- Covers the brush roller of a floor robot and leads air and dirt to the dust bin under 2 kPa of suction.
- Datum: the floor under the middle of the mouth; x along the roller, y rearward, z up.
- Roller: axis at z 20, tips 20.6 mm in radius. It comes out downward.
- The chassis floor's top is at z 13, with a mouth of 140 x 43 mm and 3.2 mm screw holes at (-76, ±16) and (±25, -26).
- The roller's free end runs in a 12 mm square block, x -78 to -71, that needs 0.7 mm of end play. It passes the floor through a notch that runs on from the mouth to x -78.9, 21.5 mm wide at the mouth and 17 at its end.
- The drive's plate closes the end at x 70, with screw holes at y ±26.5, z 17. Its motor leaves 27 mm from the roller's axis.
- The bin's inlet spans x -44 to 20, z 24 to 38. Its wall is at y 27.2 at z 31 and leans 5 degrees toward the roller at the top. A 3 mm gasket between works at 2.2 mm.
- Hair, grit, damp. Yearly: 60,000.

One ABS moulding can be trough, air throat and bearing seat together, which saves joints that would leak air.

The trough is an arch of 21.5 mm radius, 0.9 mm clear of the roller's tips. Its legs splay by 1.5 degrees so that the core draws out downward. The wall is 2 mm, which keeps the outside at 23.5 mm, within the motor's 27.

A throat runs rearward to a window of 64 x 14 mm that matches the bin's inlet. Its outer face leans with the bin's wall and stands 2.2 mm from it, so the gasket is squeezed evenly. At the closed end a pocket, 12.5 mm wide, holds the block square. Its end wall starts 0.9 mm from the block, because it leans in with its draft: at z 25, where the block's end face stops under its bevel, 0.74 mm of play is left. A wall that started at the plain 0.7 mm would leave only 0.54. The pocket is 16.5 mm wide outside, less than the floor's notch, so alone it would leave a slit up to 1.7 mm wide open on each side and let grit and damp into the robot. A flange 2 mm thick at the pocket's foot covers both, from x -82 to -72 and out to y ±16, where it joins the bosses.

The drive's end is left open, and a slide forms it with the two pilot holes for the plate. A second slide, drawn rearward, forms the window. Four bosses take screws from under the chassis, and ribs tie the two at the closed end to the trough. Inside corners have a radius where the walls meet.

The part in build123d (millimetres):

```python
"""Roller housing. Here y counts from the robot's middle, so the brief's datum lies at y = -15; x and z are the brief's."""

import math
from functools import cache
from build123d import *

WALL, DRAFT = 2, 0.7
SLOPE = math.tan(math.radians(DRAFT))
CORNER_R = WALL / 2  # where walls meet, inside; outside it is one wall more
PILOT = 2.3
BOSS = 6.4
SMALL_PILOT = 1.7
FLOOR = 13
ROLLER_Y = -15
ROLLER_Z = 20
TROUGH_R = 21.5
MOUTH = 70
BLOCK = 12
BLOCK_X = (-78, -71)
BLOCK_PLAY = 0.9  # at the pocket's mouth; its draft leaves 0.74 at the top of the block's end face
TROUGH_SCREWS, PLATE_SCREWS = [(-76, -31), (-76, 1), (25, -41), (-25, -41)], [(26.5, -3), (-26.5, -3), (8, 40)]
BIN_Y = (9, 92.5)
BIN_TOP = 68
BIN_TAPER = 5
INLET_X = (-44, 20)
INLET_Z = (24, 38)
SQUEEZED = 2.2


def polar(r, angle, about=(0, 0)):
    return about[0] + r * math.cos(math.radians(angle)), about[1] + r * math.sin(math.radians(angle))


def path(*steps):
    """A closed outline: a point ends a line, a pair of points (on the way, end) an arc."""
    edges, here = [], steps[0]
    for step in (*steps[1:], steps[0]):
        if isinstance(step[0], tuple):
            edges.append(Edge.make_three_point_arc(here, *step))
            here = step[1]
        elif math.dist(here, step) > 1e-6:
            edges.append(Edge.make_line(here, step))
            here = step
    return Face(Wire(edges))


def rect(x0, x1, y0, y1, r=0):
    (x0, x1), (y0, y1) = sorted((x0, x1)), sorted((y0, y1))
    face = path((x0, y0), (x1, y0), (x1, y1), (x0, y1))
    return face.fillet_2d(r, face.vertices()) if r else face


def centred(width, depth, r=0, at=(0, 0)):
    return rect(at[0] - width / 2, at[0] + width / 2, at[1] - depth / 2, at[1] + depth / 2, r)


def disc(r, at=(0, 0)):
    return Face(Wire.make_circle(r, Plane((*at, 0))))


def drafted(outline, start, end, angle=DRAFT, along="Z"):
    """The outline at start, narrowing by angle toward end. Along X it is drawn in (y, z), along Y in (x, z)."""
    if along == "Y":
        start, end = -start, -end
    solid = Solid.extrude(Pos(0, 0, start) * outline.faces()[0], (0, 0, end - start))
    if angle:
        sides = [face for face in solid.faces() if abs(face.normal_at().Z) < 0.5]
        solid = solid.draft(sides, Plane((0, 0, start), z_dir=(0, 0, end - start)), angle)
    return {"X": Plane.YZ, "Y": Plane.XZ, "Z": Plane.XY}[along].location * solid


def prism(outline, start, end, along="Z"):
    return drafted(outline, start, end, 0, along)


def rod(d, start, end, at=(0, 0), along="Z"):
    return prism(disc(d / 2, at), start, end, along)


def post(d, root, tip, at=(0, 0)):
    """A drafted boss or core pin, d across at its tip."""
    return Pos(*at) * turned((0, root), (d / 2 + SLOPE * abs(tip - root), root), (d / 2, tip), (0, tip))


def rounded(solid, r, mouth=(0, 0, -1)):
    """A block or pocket with a radius on every edge but those of its mouth, the face that lies farthest that way."""
    solid = solid.solid()
    rim = solid.faces().sort_by(Axis((0, 0, 0), mouth))[-1].edges()
    return solid.fillet(r, [edge for edge in solid.edges() if edge not in rim])


def blended(first, *others):
    """Blocks that run into each other, with a radius where they meet."""
    whole = first.fuse(*others).solid()
    return whole.fillet(CORNER_R, new_edges(first, *others, combined=whole))


def pilot(d, mouth, end, at=(0, 0)):
    """A cored hole for a tapping screw, d across at its mouth."""
    return post(d - 2 * SLOPE * abs(end - mouth), mouth, end, at)


def turned(*profile, bearings=None):
    """A profile of (r, z) turned about z, all round or between two bearings."""
    return spun(path(*profile), *bearings or ())


def spun(face, first=0, last=360):
    return Rot(0, 0, 90 - last) * Solid.revolve(Plane.XZ * face, last - first, Axis.Z)


def cut(*solids):
    add(solids, mode=Mode.SUBTRACT)


def frame(origin, x, y):
    return Plane(origin, x_dir=x, z_dir=Vector(x).cross(Vector(y))).location


def tuck(z):
    """How far the bin's walls stand in from its rim at z."""
    return (BIN_TOP - z) * math.tan(math.radians(BIN_TAPER))


BIN_FRONT = frame((0, BIN_Y[0] + tuck(0), 0), (1, 0, 0), (0, -tuck(0), BIN_TOP))  # the bin's walls: y runs up from the floor, z outward


def clear_of(wall, gap):
    """All that lies more than gap outside one of the bin's walls."""
    return wall * prism(centred(400, 400), gap, 200)


def trough_outline(r, low):
    """An arch in (y, z) over the roller's axis, its legs splayed for draft."""
    splay, axis = 1.5, (ROLLER_Y, ROLLER_Z)
    foot = r / math.cos(math.radians(splay)) + (ROLLER_Z - low) * math.tan(math.radians(splay))
    return path((ROLLER_Y - foot, low), (ROLLER_Y + foot, low), polar(r, splay, axis), (polar(r, 90, axis), polar(r, 180 - splay, axis)))


def trough_shape(grow):
    """Inside (0) or outside (WALL) of the housing: trough, throat to the bin, pocket for the bearing block."""
    low, open_end = FLOOR - (grow == 0), MOUTH + 3 * (grow == 0)
    trough = (prism(trough_outline(TROUGH_R + grow, low), -MOUTH - 5, open_end, "X") & drafted(rect(-MOUTH - grow, 100, -60, 60), low, 60)).solid()
    throat = drafted(rect(INLET_X[0] - 2 - grow, INLET_X[1] + 2 + grow, ROLLER_Y, BIN_Y[1]), low, INLET_Z[1] + 2 + grow) & clear_of(BIN_FRONT, SQUEEZED + WALL - grow)
    pocket = drafted(rect(BLOCK_X[0] - BLOCK_PLAY - grow, -MOUTH + 5, ROLLER_Y - BLOCK / 2 - 0.25 - grow, ROLLER_Y + BLOCK / 2 + 0.25 + grow), low, ROLLER_Z + BLOCK / 2 + 0.05 + grow)
    end = trough.faces().sort_by(Axis.X)[0].edges().sort_by(Axis.Z)[1:]
    return [trough.fillet(CORNER_R + grow, end), rounded(throat, CORNER_R), rounded(pocket, CORNER_R + grow)]  # outside, the throat keeps its flat for the gasket


def inlet_window(start, end):
    """Between two distances behind the bin's front wall."""
    y = BIN_Y[0] + tuck(sum(INLET_Z) / 2)
    return prism(rect(*INLET_X, *INLET_Z, 2), y + start, y + end, "Y")


def plate_pilots(reach):
    return [rod(SMALL_PILOT, MOUTH - 7, reach, (ROLLER_Y + u, ROLLER_Z + v), "X") for u, v in PLATE_SCREWS[:2]]


@cache
def make_roller_housing():
    with BuildPart() as housing:
        add([blended(*trough_shape(WALL)), *[post(BOSS, FLOOR, FLOOR + 9.5, at) for at in TROUGH_SCREWS],
             *[drafted(rect(x, -MOUTH - 1, y - 0.8, y + 0.8), FLOOR, FLOOR + 8) for x, y in TROUGH_SCREWS[:2]],
             drafted(rect(BLOCK_X[0] - 4, -MOUTH - 1.5, *[y for _, y in TROUGH_SCREWS[:2]]), FLOOR, FLOOR + WALL),  # a flange over the floor's notch, which is wider than the pocket
             *[drafted(rect(MOUTH - 8, MOUTH + 1, ROLLER_Y + math.copysign(TROUGH_R + 1, u), ROLLER_Y + u + math.copysign(2.3, u)), FLOOR, ROLLER_Z + v + 2.3) for u, v in PLATE_SCREWS[:2]]])
        cut(*trough_shape(0), prism(rect(MOUTH, 90, -60, 60), 0, 60), inlet_window(-5.5, 0), *plate_pilots(MOUTH), *[pilot(PILOT, FLOOR, FLOOR + 8.3, at) for at in TROUGH_SCREWS])
    return housing.part


result = make_roller_housing()
```
